We need the pin that joins the linear drive to the knee head of a powered leg prosthesis.

Take the outer face of the outer lug as datum. The head has two lugs, 0 to 9.5 mm and 45.5 to 55 mm, with reamed 8 mm bores in line. An M4 set screw enters each lug radially, at 4.75 and 50.25 mm. Between the lugs swings the drive's clevis. Its two greased bronze bushes bear on the pin from 9.6 to 16 mm and from 39 to 45.4 mm; their bores are 7.97 mm once pressed in.

The drive pushes and pulls with up to 3 kN, shared by both bushes, and swings through about 103 degrees. The pin stays still in the lugs. It goes in and out from the outer side with hand tools, and must not walk out if a set screw loosens. Indoor use, some sweat. Two a year.

Each bush puts 1.5 kN on the pin about 8 mm from the middle of its lug. That is 12 N m between the bushes, or some 245 MPa in the round journal. The set screws' flats thin the pin only inside the lugs, where at most 4.5 N m is left, some 110 MPa. So I want hard steel: 420 stainless, turned, then hardened and ground on the journal. Ground to 7.94 mm, it keeps 0.03 mm of running clearance in the bushes.

A 15 mm head stops it against the outer lug. Two flats, 1 mm deep and 6 mm long, lie under the set screws. They lock the pin against turning, and any burr stays below the journal, so the pin still pulls out. The 5 mm hexagon socket in the head turns the flats into line.

The pin runs 3 mm past the inner lug. A 6 mm groove there, 0.1 mm clear of the lug, takes a retaining clip, so a loose set screw cannot free the pin. The groove lies outside the loaded length. A centre in the end supports the slender journal while it is turned. It is a 60 degree cone, 2 mm across the mouth, to fit the tailstock's point. In a 90 degree cone that point would touch only at the bottom and stand 0.4 mm clear all round at the mouth. A 1 mm pilot hole, 2.2 mm deep from the pin's end, keeps the tip free.

CAD program (build123d, mm):

```python
"""Crank pin. z = 0 is the outer face of the outer lug: the head stands above it, and the brief's distances run down from it, toward -z."""

from typing import NamedTuple
from build123d import *

RUN = 0.06
SIDE_PLAY = 0.1  # between the inner lug and the clip's groove
EDGE = 0.5  # edge break and lead-in
PITCH = {3: 0.5, 4: 0.7, 5: 0.8, 6: 1, 8: 1.25}  # ISO coarse
CLEAR = {3: 3.4, 4: 4.5, 5: 5.5, 6: 6.6}
SINK = 2.24  # head of ISO 10642, in thread diameters
HEAD_W = 55
HEAD_GAP = 36
PIN_D, PIN_HEAD_D, PIN_HEAD_H = 8, 15, 4.5  # nominal journal, and head
PIN_FLAT, PIN_FLAT_W = 1, 6  # sunk flats for their set screws
PIN_KEY, PIN_KEY_L, PIN_PILOT_L = 5, 3, 3.5  # hexagon socket and its chip room
CRANK_PIN_L, CLIP_Z = HEAD_W + 3, -HEAD_W - SIDE_PLAY  # through both lugs, with a clip outside the inner one
CLIP_GROOVE_D = 6
CLIP_GROOVE_W = 0.75
CENTRE_D, CENTRE_PILOT_D, CENTRE_PILOT_L = 2, 1, 2.2  # for a 60 degree tailstock point: mouth, pilot hole and its depth from the pin's end
WAY = {"+X": (1, 0, 0), "-X": (-1, 0, 0), "+Y": (0, 1, 0), "-Y": (0, -1, 0), "+Z": (0, 0, 1), "-Z": (0, 0, -1)}
SIDES = (1, -1)
DOWNWARD = (Align.CENTER, Align.CENTER, Align.MAX)


class Holes(NamedTuple):
    """Like holes in one face. how: drill, ream, tap, recess (flat floor) or sink (for a countersunk head)."""
    how: str
    d: float
    depth: float
    face: str
    at: list
    through: bool = False

    def spots(self, sunk=0):
        return [Plane(p, z_dir=WAY[self.face]).location * Pos(0, 0, -sunk) for p in self.at]


WALL_X = (HEAD_W + HEAD_GAP) / 4


def drill_depth(holes):
    """Full-diameter depth of the drilled hole under a blind thread or reamed hole."""
    return holes.depth + (2 * PITCH[holes.d] if holes.how == "tap" else 1)


def core_d(holes):
    return holes.d - (PITCH[holes.d] if holes.how == "tap" else 0.2)


def cut_holes(*sets):
    for holes in sets:
        with Locations(*holes.spots()):
            r = CLEAR[holes.d] / 2 if holes.how == "sink" else holes.d / 2
            Cylinder(r, holes.depth, align=DOWNWARD, mode=Mode.SUBTRACT)
            if holes.how in ("tap", "ream") and not holes.through:
                Cylinder(core_d(holes) / 2, drill_depth(holes), align=DOWNWARD, mode=Mode.SUBTRACT)
            if holes.how in ("ream", "sink"):
                mouth = SINK * holes.d / 2 if holes.how == "sink" else r + EDGE
                Cone(r, mouth, mouth - r, align=DOWNWARD, mode=Mode.SUBTRACT)


def half_section(points):
    """A turned outline, (radius, z), ready to revolve about z."""
    with BuildSketch(Plane.XZ) as sketch:
        Polygon(*points, align=None)
    return sketch.sketch


def hexagon(across_flats, z):
    with BuildSketch(Plane.XY.offset(z)) as sketch:
        RegularPolygon(across_flats / 2, 6, major_radius=False)
    return sketch.sketch


PIN_HEAD = [(PIN_HEAD_D / 2, 0), (PIN_HEAD_D / 2, PIN_HEAD_H - 1), (PIN_HEAD_D / 2 - 1, PIN_HEAD_H), (0, PIN_HEAD_H)]
CRANK_PIN_FLATS = [s * WALL_X - HEAD_W / 2 for s in SIDES]


def crank_pin_section(stock=0):
    """Centre, lead-in, groove of the clip, ground journal and head."""
    end, groove, journal, lead = -CRANK_PIN_L, CLIP_GROOVE_D / 2, (PIN_D - RUN) / 2 + stock, EDGE + stock
    mouth, pilot, floor = CENTRE_D / 2, CENTRE_PILOT_D / 2, end + CENTRE_PILOT_L
    return [(0, floor), (pilot, floor), (pilot, end + (mouth - pilot) * 3 ** 0.5), (mouth, end), (journal - lead, end), (journal, end + lead), (journal, CLIP_Z - CLIP_GROOVE_W), (groove, CLIP_Z - CLIP_GROOVE_W),
            (groove, CLIP_Z), (journal, CLIP_Z), (journal, 0), *PIN_HEAD]


section = crank_pin_section()
d = PIN_D
flats = CRANK_PIN_FLATS

with BuildPart() as part:
    revolve(half_section(section), Axis.Z)
    cut_holes(Holes("drill", PIN_KEY, PIN_PILOT_L, "+Z", [(0, 0, PIN_HEAD_H)]))
    extrude(hexagon(PIN_KEY, PIN_HEAD_H), -PIN_KEY_L, mode=Mode.SUBTRACT)
    with Locations(*[(0, d / 2, z) for z in flats]):
        Box(d, 2 * PIN_FLAT, PIN_FLAT_W, mode=Mode.SUBTRACT)

result = part.part
```
